- Fixes and covers a resistance winding, and spreads its heat.
- The ceramic tube inside is 60 mm across and 220 mm long. It carries 61 turns of 0.9 mm wire at 3 mm pitch.
- A metal band, 63 mm outside and 12 mm wide, sits 101 mm either side of the middle. Each has two ears that must come out bare for a lug at 50 mm from the axis.
- Insulators bear on the tube's end faces, which must stay clean.
- 500 W continuous, at no more than 1.5 W/cm² over the turns; a 7,500 J pulse in 5 s.
- Hottest wire 450 °C.
- Earthed walls stand 49.6 mm from the axis; leave 8 mm of air.
- Volume: 2,000 a year.

The coat has to fill the 2.1 mm gaps between turns, so it must start as a liquid. Refractory cement is poured round the upright tube in a split sleeve, dried and baked.

At 66 mm diameter it covers the wire by 2.1 mm. The surface over the turns is π × 6.6 × 18.3 = 379 cm², or 1.3 W/cm² at 500 W. Embedding the wire also lets the cement share the pulse, where bare wire would take most of the 7,500 J.

The bands stand higher than the wire, so a collar 68 mm across and 22 mm long covers each by 2.5 mm. The ears pass through the collars and stay bare. Each end of the wire runs along its band to 103.2 mm from the middle, so its pocket is centred between the last turn's end and the wire's tip, and reaches 104.0 mm. Centred on the wire's bend, it would stop at 98.2 mm, and the last 5 mm of wire would overlap the cement in the model. Poured cement closes round the wire all the same.

The coat is 219 mm long, 0.5 mm short of the tube at each end, so the insulators meet ceramic and not cement. Even the collars leave 15.6 mm to the walls.

CAD program (CadQuery, mm):

```python
"""Cement coat."""

import cadquery as cq
from math import atan, cos, pi, sin, sqrt

CORE_D = 60
CORE_L = 220
WIRE_D = 0.9
TURNS = 61
PITCH = 3
COIL_R = (CORE_D + WIRE_D) / 2
CEMENT_D, CEMENT_L, COLLAR_D, COLLAR_L = 66, CORE_L - 1, 68, 22  # thicker over the bands; the core's end faces stay bare
BAND_W, BAND_T, BAND_AT = 12, 1.5, 101  # BAND_AT: from the core's middle
BAND_BEND_R = 4  # wide knees: pinching them in at the weld draws the band tight, and takes up 1% of the core's girth
EAR_GAP = 0.1  # the ears are spot-welded face to face, and drawn just apart
EAR_TIP_R = 56
LEAD_ANGLE = atan(PITCH / (2 * pi * COIL_R))
TAIL_BEND_R, TAIL_L = 1.5, 10
TAIL_RISE = sqrt((COIL_R + BAND_T) ** 2 - COIL_R**2) - TAIL_BEND_R  # tangent up onto the band


def tail_path(way):
    """An end of the wire leaves the core on a tangent and turns along the axis onto its band."""
    end = cq.Vector(COIL_R, 0, way * TURNS * PITCH / 2)
    run = way * (TAIL_RISE + TAIL_BEND_R)
    knee = end + cq.Vector(0, run * cos(LEAD_ANGLE), run * sin(LEAD_ANGLE))
    tip = knee + cq.Vector(0, 0, way * (TAIL_BEND_R + TAIL_L))
    return end, tip


def band_outline(depth):
    """A ring with its ears toward -x, so far out from the band's inner face."""
    ears = cq.Workplane("XY").box(EAR_TIP_R, EAR_GAP + 2 * depth, BAND_W).translate((-EAR_TIP_R / 2, 0, 0))
    return (
        cq.Workplane("XY")
        .cylinder(BAND_W, CORE_D / 2 + depth)
        .union(ears)
        .edges("|Z")
        .edges(">>X[1]")
        .fillet(BAND_BEND_R + BAND_T - depth)
    )


# the wire's bed is drawn square, and as a flat pocket at each tail
bed = (
    cq.Workplane("XZ")
    .moveTo(CORE_D / 2, 0)
    .rect(2 * WIRE_D, WIRE_D)
    .sweep(cq.Wire.makeHelix(PITCH, PITCH, COIL_R), isFrenet=True)
    .val()
)
beds = (
    cq.Workplane("XY")
    .pushPoints([(0, 0, (k - TURNS / 2) * PITCH) for k in range(TURNS)])
    .eachpoint(lambda loc: bed.moved(loc))
)

tails = [tail_path(1), tail_path(-1)]
pockets = (
    cq.Workplane("YZ", origin=(COIL_R + 0.6 * WIRE_D, 0, 0))
    .pushPoints([((end.y + tip.y) / 2, (end.z + tip.z) / 2) for end, tip in tails])
    .rect(TAIL_RISE + TAIL_BEND_R + 2 * WIRE_D, TAIL_L + TAIL_BEND_R + 2 * WIRE_D)
    .extrude(-2 * BAND_T)
)

collars = (
    cq.Workplane("XY")
    .pushPoints([(0, 0, s * (CEMENT_L - COLLAR_L) / 2) for s in (1, -1)])
    .cylinder(COLLAR_L, COLLAR_D / 2)
)
band = band_outline(BAND_T)

coat = (
    cq.Workplane("XY")
    .cylinder(CEMENT_L, CEMENT_D / 2)
    .union(collars)
    .edges(cq.selectors.RadiusNthSelector(-1))
    .fillet(0.9)
    .faces(">Z")
    .workplane()
    .hole(CORE_D)
    .cut(band.translate((0, 0, BAND_AT)))
    .cut(band.translate((0, 0, -BAND_AT)))
    .cut(pockets)
    .cut(beds)
)

result = coat
```
